This is the floor of a vehicle's electrics bay, and it must also shut the bay's two ends. Datum: the bay's middle, at the underside of the two side beams. These are channels open toward each other, 278 mm over their webs, 120 mm high, 4 mm thick, with 40 mm flanges. Their lower flanges have M6 threads 112 mm to each side, at 85 and 255 mm fore and aft. The lid lies 120 mm up. At each end a 42 mm cable bush, 60 mm up, presses against the bay from 310.5 mm out, with cables through its 29 mm bore. The floor carries about 10 kg: a battery with feet on 318 × 36 mm, two motor drivers at 235 mm fore and aft that must shed heat, and smaller units. Quantity: 50 a year.

One folded sheet can be floor and both end walls. I use 3 mm 5052, which bends well and spreads the drivers' heat, laser-cut with all its holes.

The floor is 254 mm wide and lies under the beams, held by eight M6 screws. The walls stand with their outer faces 311 mm from the middle, so each cable bush is squeezed by 0.5 mm and seals. Each has a 33 mm hole for the cables.

A wall has to pass between the beams' flanges and then fill the channels. So it is 197 mm wide at the flanges and 269 mm between them, with about 0.5 mm of gap to the beams and the lid. The beams therefore go on from the sides. The floor's wide part stops 3 mm before the bends, so only the narrow part is folded.

Four holes take press-in nuts for the battery, which is screwed down from above. The other units are screwed on from below.

The model, in FreeCAD:

```python
"""Tray. z = 0 is the top of its floor. It spreads the drivers' heat. Its end walls fill the beams' channels and reach to the lid, and so shut the bay."""

import math

import FreeCAD as App
import Part
from FreeCAD import Vector

WHEELBASE = 950
AXLE_X = WHEELBASE / 2
CLEARANCE = {3: 3.4, 4: 4.5, 5: 5.5, 6: 6.6, 8: 9, 10: 11}
PIN_END = 160
PLATE_T, BEND_R = 4, 4
BEAM_H = 120
BEAM_FLANGE = 40
FRAME_W = 278
BOLT_Y = 112
GROMMET_RIM_T = 4.5
GROMMET_SQUEEZE = 0.5
TRAY_W, TRAY_T, TRAY_SCREW_X, WALL_GAP, WALL_HOLE_D = 254, 3, (-255, -85, 85, 255), 0.5, 33
TRAY_L = 2 * (AXLE_X - PIN_END - GROMMET_RIM_T + GROMMET_SQUEEZE)
BATTERY_AT = (0, -47)
BATTERY_FEET = (318, 36)
DRIVER_X = 235
DRIVER_FEET = (24, 150)
CONTACTORS_AT = ((48, 52), (122, 52))
FUSE_AT = (-150, 70)
SMALL_FEET = 30
SMALL_FUSE_AT = (-56, 56)
PRECHARGE_AT = (0, 46.5)
RESISTOR_AT = (47, 53)
RESISTOR_FEET = 50
DECK_POSTS = (354, 74)


def corners(length, width, x=0, y=0):
    return [(x + i * length / 2, y + j * width / 2) for i in (1, -1) for j in (1, -1)]


def channel_section(width, depth, t=PLATE_T, r=BEND_R):
    """A folded U in the XZ plane, with its back on the x axis and its legs standing up."""
    a, b = width / 2, r + t  # half width, outer bend radius

    def line(x1, z1, x2, z2):
        return Part.LineSegment(Vector(x1, 0, z1), Vector(x2, 0, z2)).toShape()

    def bend(side, radius):
        x, k = side * (a - b), radius * math.sqrt(0.5)
        return Part.Arc(Vector(x + side * radius, 0, b), Vector(x + side * k, 0, b - k), Vector(x, 0, b - radius)).toShape()

    edges = [
        line(-a, depth, -a, b),
        bend(-1, b),
        line(b - a, 0, a - b, 0),
        bend(1, b),
        line(a, b, a, depth),
        line(a, depth, a - t, depth),
        line(a - t, depth, a - t, b),
        bend(1, r),
        line(a - b, t, b - a, t),
        bend(-1, r),
        line(t - a, b, t - a, depth),
        line(t - a, depth, -a, depth),
    ]
    return Part.Face(Part.Wire(edges))


TRAY_SCREWS = [(x, side * BOLT_Y) for side in (-1, 1) for x in TRAY_SCREW_X]
CLINCH = {5: (6.4, 8.7, 2), 6: (8.7, 11, 4)}  # shank, body, height


def pair(at, span):
    return [(at[0], at[1] + side * span / 2) for side in (1, -1)]


BATTERY_HOLES, SPACER_HOLES = corners(*BATTERY_FEET, *BATTERY_AT), corners(*DECK_POSTS, *BATTERY_AT)
RESISTORS_AT = [(end * (DRIVER_X + RESISTOR_AT[0]), end * RESISTOR_AT[1]) for end in (1, -1)]
UNIT_HOLES = [*corners(*DRIVER_FEET, DRIVER_X), *corners(*DRIVER_FEET, -DRIVER_X), *[p for at in (*CONTACTORS_AT, FUSE_AT, SMALL_FUSE_AT, PRECHARGE_AT) for p in pair(at, SMALL_FEET)],
              *[p for at in RESISTORS_AT for p in pair(at, RESISTOR_FEET)]]
TRAY_FLAT_L = TRAY_L - 6 * TRAY_T

section = channel_section(TRAY_L, TRAY_T + BEAM_H - WALL_GAP, TRAY_T, TRAY_T)
tray = section.translated(Vector(0, -FRAME_W / 2, -TRAY_T)).extrude(Vector(0, FRAME_W, 0))


def wall_block(width, height):
    return Part.makeBox(2 * TRAY_L, width, height, Vector(-TRAY_L, -width / 2, (BEAM_H - height) / 2))


wall = wall_block(FRAME_W - 2 * (PLATE_T + WALL_GAP), BEAM_H - 2 * (PLATE_T + WALL_GAP))
wall = wall.makeFillet(BEND_R, [e for e in wall.Edges if e.Length > TRAY_L])
wall = wall.fuse(wall_block(FRAME_W - 2 * (BEAM_FLANGE + WALL_GAP), BEAM_H + 4 * TRAY_T))
wall = wall.cut(Part.makeCylinder(WALL_HOLE_D / 2, 2 * TRAY_L, Vector(-TRAY_L, 0, BEAM_H / 2), Vector(1, 0, 0)))
tray = tray.common(wall)

floor = Part.makeBox(TRAY_FLAT_L, TRAY_W, TRAY_T, Vector(-TRAY_FLAT_L / 2, -TRAY_W / 2, -TRAY_T))
floor = floor.makeFillet(5, [e for e in floor.Edges if e.Length < 2 * TRAY_T])
tray = tray.fuse(floor).removeSplitter()

holes = []
for places, d in ((TRAY_SCREWS, CLEARANCE[6]), (BATTERY_HOLES, CLINCH[5][0]), (SPACER_HOLES + UNIT_HOLES, CLEARANCE[5])):
    for x, y in places:
        holes.append(Part.makeCylinder(d / 2, 3 * TRAY_T, Vector(x, y, -2 * TRAY_T)))
tray = tray.cut(holes).removeSplitter()

result = tray
Part.show(result)
```
